One of two identical plates that form the adjustable link of a crystal detector.

- Datum: midpoint between two 6 mm brass balls, 14 mm apart. One is fixed on a pillar; the other ends the arm that is moved by hand. Both have 3 mm necks.
- The plates face each other with 4.4 mm between them and pinch both balls. An M3 screw crosses at the midpoint; a nut 5.5 mm across flats and 2.4 mm thick sits on it between the plates. A second such nut, over a spring washer on the outside, draws them together.
- Each ball must swivel under the fingers and stay where it is left.
- Load: the arm weighs 12 g, and turns the fixed ball's joint with about 5 N mm.
- The link also carries the detector's signal.
- Dry rooms; always on view.
- 800 a year.

The plate has to conduct, grip two balls evenly and look finished. I cut it by laser from 2.5 mm brass, mill the seats and holes, and copper plate it.

Each seat is part of a 6 mm sphere, 0.8 mm deep, which leaves the 4.4 mm between the plates. A 2 mm hole through its middle removes the bottom of the seat, so the ball bears on a ring between 2 and 4 mm across and does not rock on one point.

With friction of 0.2 at about 1.5 mm radius on two seats, holding 5 N mm takes 5 / 0.6 = 8 N on a ball. The screw, midway in a 3.2 mm hole, loads both balls alike and supplies that easily.

The outline is a lens, 23 mm long and 12 mm wide at the screw, with ends rounded to 4.5 mm. About 2.5 mm of metal remains beyond each seat.

The part in CadQuery (millimetres):

```python
"""Swivel cheek. Two of them pinch the balls of pillar and arm in their seats.

The origin is on the inner face, at the screw; the midpoint between the balls is at z = 2.2.
"""

import math
import cadquery as cq

CLEAR = {3: 3.2, 4: 4.2}
BALL_D = 6
LINK_L = 14
LINK_W = 12
LINK_END_R = 4.5
LINK_T = 2.5
LINK_GAP = 4.4
LINK_EYE_D = 2

ends = [(-LINK_L / 2, 0), (LINK_L / 2, 0)]

# Long sides are arcs through the tips at +-(LINK_L + 1), rounded at the ends
half_l = LINK_L + 1
half_w = LINK_W / 2
side_r = (half_l**2 + half_w**2) / (2 * half_w)
side_y = side_r - half_w  # distance of the side arc's centre from the x axis
end_x = math.sqrt((side_r - LINK_END_R) ** 2 - side_y**2)
tip_x = end_x + LINK_END_R

# Where side and end arcs touch
tx = end_x * side_r / (side_r - LINK_END_R)
ty = side_y * LINK_END_R / (side_r - LINK_END_R)

cheek = (
    cq.Workplane("XY")
    .moveTo(-tx, ty)
    .threePointArc((0, half_w), (tx, ty))
    .threePointArc((tip_x, 0), (tx, -ty))
    .threePointArc((0, -half_w), (-tx, -ty))
    .threePointArc((-tip_x, 0), (-tx, ty))
    .close()
    .pushPoints(ends)
    .circle(LINK_EYE_D / 2)
    .pushPoints([(0, 0)])
    .circle(CLEAR[3] / 2)
    .extrude(-LINK_T)
)

balls = (
    cq.Workplane("XY", origin=(0, 0, LINK_GAP / 2))
    .pushPoints(ends)
    .sphere(BALL_D / 2)
)

result = cheek.cut(balls)
```
